The lower body of an indoor service robot has a raised, sharply edged styling panel on each side, and this is the front half of the left one, 60 a year, in the colour of the formed plastic cover that it sits on. With x forward and heights from the floor, that cover's side is 283 mm from the robot's centre at 335 mm, 251 at 400, 221 at 480 and 201 at 540, and it curves towards the front; the panel's other half continues behind a cover joint at x 0, which must still open. It may reach x 180 and lie between 300 and 550 mm high, must not stand out more than 2 mm, where it would catch clothes, and carries no load but wiping and brushing past.

A crease drawn into the cover itself would come out blurred, because heated sheet rounds over small steps. A separate piece keeps the edge sharp. The cover curves both ways here, so flat sheet would not lie down on it; I print the panel in PA12 to the cover's own curve, then fill and paint it.

It stands 1.5 mm proud. Its back is held 0.2 mm off the cover for adhesive, which leaves 1.3 mm of nylon. That is thin, but it is backed over its whole area and carries nothing.

The outline tapers forwards from the joint, where it is tallest, to a tip at about x 155, with its top near 520 mm. The corners are rounded by 36 mm, so no sharp point invites a fingernail.

The panel stops 0.3 mm short of the joint plane. The two halves read as one shape, yet the rear cover comes away without touching this one.

The model, in build123d:

```python
"""Left front petal."""

import math
from bisect import bisect
from functools import cache
from itertools import accumulate
from build123d import *

X = Vector(1, 0, 0)
CUT = Mode.SUBTRACT
KEEP = Mode.INTERSECT
SEAM = 0.3
SKIRT = ((96, -306, 308, -310, 310, 2.2, 2.05), (200, -303, 307, -310, 310, 2.2, 2.05), (260, -294, 304, -308, 308, 2.2, 2.05),
         (292, -287, 299, -303, 303, 2.2, 2.05), (335, -275, 282, -283, 283, 2.3, 2.15), (400, -253, 254, -251, 251, 2.5, 2.35),
         (480, -221, 217, -221, 221, 2.7, 2.55), (540, -192, 188, -201, 201, 2.9, 2.7), (575, -168, 162, -178, 178, 3, 2.9),
         (598, -140, 132, -150, 150, 3.1, 3.1), (612, -98, 92, -112, 112, 3.1, 3.1))
FORM_DRAFT = 3
PETAL_LINE, PETAL_RISE = ((-20, 308), (-112, 322), (-134, 384), (0, 540), (196, 312)), 1.5  # the raised panel on each side of the skirt
GLUE_LINE = 0.1


def even(rows, count):
    """Rows at even steps, on curves that pass through the given ones and never overshoot them."""
    steps = [math.hypot(b[0] - a[0], max(abs(v - u) for u, v in zip(a[1:5], b[1:5]))) for a, b in zip(rows, rows[1:])]
    rates = [[(v - u) / h for u, v in zip(a, b)] for a, b, h in zip(rows, rows[1:], steps)]
    slopes = [rates[0], *([2 * p * q / (p + q) if p * q > 0 else 0 for p, q in zip(a, b)] for a, b in zip(rates, rates[1:])), rates[-1]]
    out = []
    for i in range(count):
        s, k = i * sum(steps) / (count - 1), 0
        while k < len(steps) - 1 and s > steps[k]:
            s, k = s - steps[k], k + 1
        t, h = s / steps[k], steps[k]
        out.append([(1 + 2 * t) * (1 - t) ** 2 * a + t * (1 - t) ** 2 * h * p + t * t * (3 - 2 * t) * b + t * t * (t - 1) * h * q
                    for a, b, p, q in zip(rows[k], rows[k + 1], slopes[k], slopes[k + 1])])
    return out


def half_section(row, side, draft, count):
    """Evenly spaced points on the front (1) or back (-1) half of a row, counter-clockwise; it leans in by the draft."""
    z, back, front, y0, y1, n_back, n_front = row
    deep, power = (front, n_front) if side > 0 else (back, n_back)
    half, lean, fine = (y1 - y0) / 2, math.tan(math.radians(draft)) * abs(deep), []
    for k in range(241):
        c, s = math.cos(k * math.pi / 240), math.sin(k * math.pi / 240) * (0 < k < 240)
        r = (abs(c) ** power + s ** power) ** (-1 / power)
        fine.append((deep * r * s, (y0 + y1) / 2 - side * (half - lean * r * s) * r * c, z))
    run = [0, *accumulate(math.dist(a, b) for a, b in zip(fine, fine[1:]))]
    spots = [(min(bisect(run, s := run[-1] * k / count), 240) - 1, s) for k in range(count + 1)]
    return [Vector(fine[i]) + (Vector(fine[i + 1]) - Vector(fine[i])) * ((s - run[i]) / (run[i + 1] - run[i])) for i, s in spots]


def slope(points, k):
    """The step from point to point along a row of points, at the k-th."""
    if k == 0:
        return points[1] * 2 - points[0] * 1.5 - points[2] * 0.5
    if k == len(points) - 1:
        return points[-1] * 1.5 - points[-2] * 2 + points[-3] * 0.5
    return (points[k + 1] - points[k - 1]) * 0.5


@cache
def skin(rows, inset=0, side=0, ends=(0, 0), draft=0, fine=(18, 12)):
    """A smooth solid along z through the rows, or its front or back half; inset lies under the skin, ends move its two end faces up."""
    halves = []
    for way in ([side] if side else [1, -1]):
        grid = [half_section(row, way, draft, fine[1]) for row in even(rows, fine[0])]
        columns, edges = list(zip(*grid)), []
        for i, line in enumerate(grid):
            points = []
            for k, p in enumerate(line):
                on_seam = k in (0, fine[1])
                along = X * (way if k == 0 else -way) if on_seam else slope(line, k)
                q = p - along.cross(slope(columns[k], i)).normalized() * inset
                points.append(Vector(q.X, q.Y, p.Z + ends[0] if i == 0 else p.Z + ends[1] if i == fine[0] - 1 else q.Z))
            ways = [slope(points, 0), slope(points, fine[1])]
            ways = ways if draft else [X * v.X for v in ways]
            edges.append(Edge.make_spline(points, ways, parameters=list(range(fine[1] + 1)), scale=False))
        halves.append(edges)
    if side:
        halves.append([Edge.make_line(edge @ 1, edge @ 0) for edge in halves[0]])
    return Solid.make_loft([Wire(pair) for pair in zip(*halves)])


def skirt(side, inset=0, ends=(0, 0)):
    return skin(SKIRT, inset, side, ends, FORM_DRAFT, (32, 18))


def block(x, y, z, mode=Mode.ADD, r=0, along=Axis.Z):
    """A block between the pairs x, y and z (one number: so far each way); r rounds its edges along one axis."""
    spans = [sorted(v) if isinstance(v, tuple) else (-v, v) for v in (x, y, z)]
    solid = Solid.make_box(*(b - a for a, b in spans), Plane(origin=[a for a, _ in spans]))
    add(solid.fillet(r, solid.edges().filter_by(along)) if r else solid, mode=mode)


def outline(points, r, grow=0):
    """A sketch through the points, with corners of radius r, grown all round."""
    turning = sum(a[0] * b[1] - a[1] * b[0] for a, b in zip(points, [*points[1:], points[0]]))
    with BuildSketch() as shape:
        Polygon(*(points if turning > 0 else points[::-1]), align=None)
        fillet(shape.vertices(), r)
        if grow:
            offset(amount=grow)
    return shape.sketch


@cache
def make_left_petal(side):  # bonded on, as the formed sheet would blur its crease
    with BuildPart() as petal:
        extrude(Plane.XZ.offset(-150) * outline(PETAL_LINE, 36), -200)
        block((SEAM * side, 400 * side), 400, (0, 700), KEEP)
        add(skirt(side, -PETAL_RISE, (0, PETAL_RISE)), mode=KEEP)
        add(skirt(side, -2 * GLUE_LINE), mode=CUT)
    return petal.part


result = make_left_petal(1)
```
